Needed: the front end of an underwater gripper, which carries two jaws and seals the moving rod against 3 MPa. Zero is the line of the jaws' pivots; distances run backward. The jaws are 15 mm thick and pivot 10 mm either side of the axis on 4 by 20 mm shoulder screws with M3 ends. Their tails swing out sideways, and each pivot sees about 1 kN. The steel rod is 9.95 mm across. Its 5 mm cross pin, 34 mm long and square to the jaws' plane, travels from 22 mm (shut) to 8.5 mm, and 1.5 mm beyond shut; the rod must not turn. Behind, a 36 mm tube, thickened to 39 mm over its first 14 mm, starts at 32 mm. Its bore is 30 mm for 9 mm, then narrows over 3.5 mm to 28 mm, and three M3 x 10 screws enter at 37 mm, one from above and the others 120 degrees to either side of it. Nothing may reach further back than 60 mm. Sea water, 40 a year.

Seal seats, bush seat and spigot must share one axis, so they are turned from 6061 bar; the fork is milled afterwards and the piece anodised.

The 24 mm spigot follows the tube's stepped bore and has a groove for a 25 x 2 O-ring, squeezed by 20 per cent. Inside, two grooves of 12.3 mm hold 9.5 x 1.5 O-rings that stand still while the rod slides. A polymer bush in a 12 mm seat guides the rod, and the collar's own bore is 10.2 mm, to keep the rod off the anodising.

A slot 15.4 mm wide, open at both sides, takes the jaws and frees their tails. The ears are 4.6 mm thick at the pivots: clear holes above, M3 threads below. Even all of 1 kN on one threaded ear, about 3 by 4 mm, is 83 MPa.

A 5.2 mm slot through both ears guides the cross pin's ends and so stops the rod from turning. It runs past shut, so the jaws meet before the pin does.

The part in build123d (millimetres):

```python
"""Gripper collar.

The axis is z, forward from the pivots' line, so distances backward are negative; y is up, and the jaws' plane is XZ.
"""

import functools
import math
from build123d import *

PITCH = {2.5: 0.45, 3: 0.5, 4: 0.7, 5: 0.8, 6: 1, 8: 1.25, 10: 1.5, 16: 1.5, 20: 1.5}
COLLAR_THREAD = 6.3
SIDES = (-1, 1)
LOCK_ANGLES = (90, 210, 330)
GRIP_D = 36
STROKE = 13.5
JAW_PIVOT = 10
PIN_Z = -22
PIVOT_L = 20
PIVOT_HOLE = 4.1
SLOT_W = 5.2
OVERTRAVEL = 1.5
JAW_T = 15
COLLAR_Z, FORK_Z, FORK_W, FLAT_Z, COLLAR_SPIGOT = (-32, 7), -32.5, JAW_T + 0.4, -9, (28, -56)
FORK_FLAT = PIVOT_L - FORK_W / 2
COLLAR_GROOVE, COLLAR_LOCK = (24.8, -52.7, -50), -37  # O-ring 25 x 2
GRIP_STEP = 2
FRONT_MOUTH_L = 9
ROD_BORE, ROD_BUSH, ROD_GLANDS = 10.2, (12, 8), [(12.3, -47, -45), (12.3, -53, -51)]  # two O-rings 9.5 x 1.5 bear on the stainless rod
PUSH_D = 10
UP = (Align.CENTER, Align.CENTER, Align.MIN)
DOWN = (Align.CENTER, Align.CENTER, Align.MAX)
CUT = Mode.SUBTRACT


def rounded(corners, plane=Plane.XY):
    """A polygon of (x, y) or (x, y, corner radius)."""
    turn = sum(a[0] * b[1] - b[0] * a[1] for a, b in zip(corners, corners[1:] + corners[:1]))
    with BuildSketch(plane) as sketch:
        Polygon(*[c[:2] for c in (corners if turn > 0 else corners[::-1])], align=None)
        for x, y, radius in (c for c in corners if len(c) == 3):
            fillet(sketch.vertices().sort_by_distance((x, y, 0))[0], radius)
    return sketch.sketch


def half_section(outside, inside=None):
    """The section of a turned piece from its outside and its bore, as (diameter, z) with z rising."""
    inside = inside or [(0, outside[0][1]), (0, outside[-1][1])]
    return rounded([(d / 2, *rest) for d, *rest in outside + inside[::-1]], Plane.XZ)


def groove(root, z0, z1, crest):
    return half_section([(crest, z0), (crest, z1)], [(root, z0), (root, z1)])


@functools.cache
def tapped(d, depth):
    """A blind tapped hole, down from z = 0, drilled two pitches deeper than its thread."""
    with BuildPart() as hole:
        Cylinder(d / 2, depth, align=DOWN)
        Cylinder((d - PITCH[d]) / 2, depth + 2 * PITCH[d], align=DOWN)
    return hole.part


def facing(point, way, x=None):
    """A place whose z points along way."""
    return Location(Plane(origin=point, x_dir=x, z_dir=way))


def polar(r, angle):
    return r * math.cos(math.radians(angle)), r * math.sin(math.radians(angle))


def radial(r, z, angles):
    return [facing((*polar(r, a), z), (*polar(1, a), 0)) for a in angles]


FRONT_MOUTH = COLLAR_SPIGOT[0] + GRIP_STEP
SPIGOT_D, FRONT_FIT = COLLAR_SPIGOT[0] - 0.08, FRONT_MOUTH - 0.08
COLLAR_OUT = [(SPIGOT_D - 1.6, COLLAR_SPIGOT[1]), (SPIGOT_D, COLLAR_SPIGOT[1] + 0.8), (SPIGOT_D, COLLAR_Z[0] - FRONT_MOUTH_L - 0.5), (FRONT_FIT, COLLAR_Z[0] - FRONT_MOUTH_L + 0.5),
              (FRONT_FIT, COLLAR_Z[0]), (GRIP_D, COLLAR_Z[0]), (GRIP_D, COLLAR_Z[1] - 1), (GRIP_D - 2, COLLAR_Z[1])]
BUSH_SEAT = FORK_Z - ROD_BUSH[1]
COLLAR_IN = [(ROD_BORE, COLLAR_SPIGOT[1]), (ROD_BORE, BUSH_SEAT), (ROD_BUSH[0], BUSH_SEAT), (ROD_BUSH[0], FORK_Z - 0.5), (ROD_BUSH[0] + 1, FORK_Z), (ROD_BUSH[0] + 1, COLLAR_Z[1])]
COLLAR_LOCKS = radial(FRONT_FIT / 2, COLLAR_LOCK, LOCK_ANGLES)
GUIDE_L = OVERTRAVEL + STROKE + 0.5
GUIDE_Z = PIN_Z - OVERTRAVEL + GUIDE_L / 2
PIVOTS = [facing((s * JAW_PIVOT, FORK_FLAT, 0), (0, 1, 0)) for s in SIDES]

with BuildPart() as collar:
    revolve(half_section(COLLAR_OUT, COLLAR_IN), Axis.Z)
    revolve(groove(*COLLAR_GROOVE, GRIP_D), Axis.Z, mode=CUT)
    for crest, z0, z1 in ROD_GLANDS:
        revolve(groove(PUSH_D, z0, z1, crest), Axis.Z, mode=CUT)
    with Locations((0, 0, FORK_Z)):
        Box(2 * GRIP_D, FORK_W, 2 * GRIP_D, align=UP, mode=CUT)
    with Locations(*[(0, s * (FORK_FLAT + 5), FLAT_Z) for s in SIDES]):
        Box(GRIP_D, 10, GRIP_D, align=UP, mode=CUT)
    with Locations(*PIVOTS):
        Cylinder(1.5, 2 * FORK_FLAT, align=DOWN, mode=CUT)  # M3 in the lower ear
        Cylinder(PIVOT_HOLE / 2, FORK_FLAT, align=DOWN, mode=CUT)
    with BuildSketch(Plane.XZ):  # guides the cam pin's ends, and so keeps the rod from turning
        with Locations((0, GUIDE_Z)):
            SlotCenterToCenter(GUIDE_L, SLOT_W, rotation=90)
    extrude(amount=GRIP_D, both=True, mode=CUT)
    with Locations(*COLLAR_LOCKS):
        add(tapped(3, COLLAR_THREAD), mode=CUT)

result = collar.part
```
